A cross shaft in a mower lifts the cutting heads by webbing straps. Each strap needs something to wind on.

The shaft is an aluminium tube, 20 mm outside with a 4 mm wall, and it can be tapped. The strap is 20 mm wide and 1 mm thick, and comes with a hole for an M4 screw near its end. It has to wind 50 mm for the full height range in less than half a turn, and always lie in a single layer so that lift stays in step with the shaft's angle.

Two of these carry a head of 15 N each. The third takes the pull of the gearmotor, which reaches 320 N if something jams. Damp, dusty, slow: about 7 rpm. The same part should serve all three places, which makes 1,800 a year.

Fifty millimetres in under half a turn needs a radius of at least 16 mm to the strap's middle. I take 18.5 mm, an 18 mm drum plus half the strap, so the full range takes 155 degrees.

The reel is turned from acetal rod in one set-up. It does not corrode, and its smooth surface is kind to webbing. The groove is 22 mm wide for the 20 mm strap. Flanges 3 mm high and 2 mm thick keep a slack strap from climbing off when a head rides up.

The 20.2 mm bore slides along the shaft. One 6.6 mm radial hole does the fastening: an M6 screw passes through strap and reel into the shaft's wall, so it holds the strap and drives the reel at once.

In a jam, 320 N × 18.5 mm is 5.9 N m, or 420 N at the middle of the hole, 14 mm from the axis. Over 6 × 7.9 mm of acetal that is 9 MPa, which it withstands for a short time.

An M4 screw does not. The strap pulls on it right under its head, 8.5 mm out from the shaft. Without help from friction on the drum, 320 N bend it with 2.7 N m, which is 900 MPa in its 3.14 mm core, and stainless A2-70 yields at 450 MPa. So the screw is an M6, which sees 255 MPa. I ask the strap's designer for a 6.6 mm hole at the reel in place of the one for an M4, and the shaft's designer for an M6 thread at each reel.

CAD program (CadQuery, mm):

```python
"""Reel."""

import cadquery as cq

STRAP_W = 20
REEL_R = 18
REEL_FLANGE = (3, 2)
SHAFT_D = 20
CLEAR = {3: 3.4, 4: 4.5, 5: 5.5, 6: 6.6}

REEL_W = STRAP_W + 2

rise, t = REEL_FLANGE
bore, half = SHAFT_D / 2 + 0.1, REEL_W / 2

part = (
    cq.Workplane("XZ")
    .polyline([
        (bore, -half - t),
        (REEL_R + rise, -half - t),
        (REEL_R + rise, -half),
        (REEL_R, -half),
        (REEL_R, half),
        (REEL_R + rise, half),
        (REEL_R + rise, half + t),
        (bore, half + t),
    ])
    .close()
    .revolve(360, (0, 0, 0), (0, 1, 0))
    .cut(cq.Workplane("YZ").circle(CLEAR[6] / 2).extrude(30))
)

result = part
```
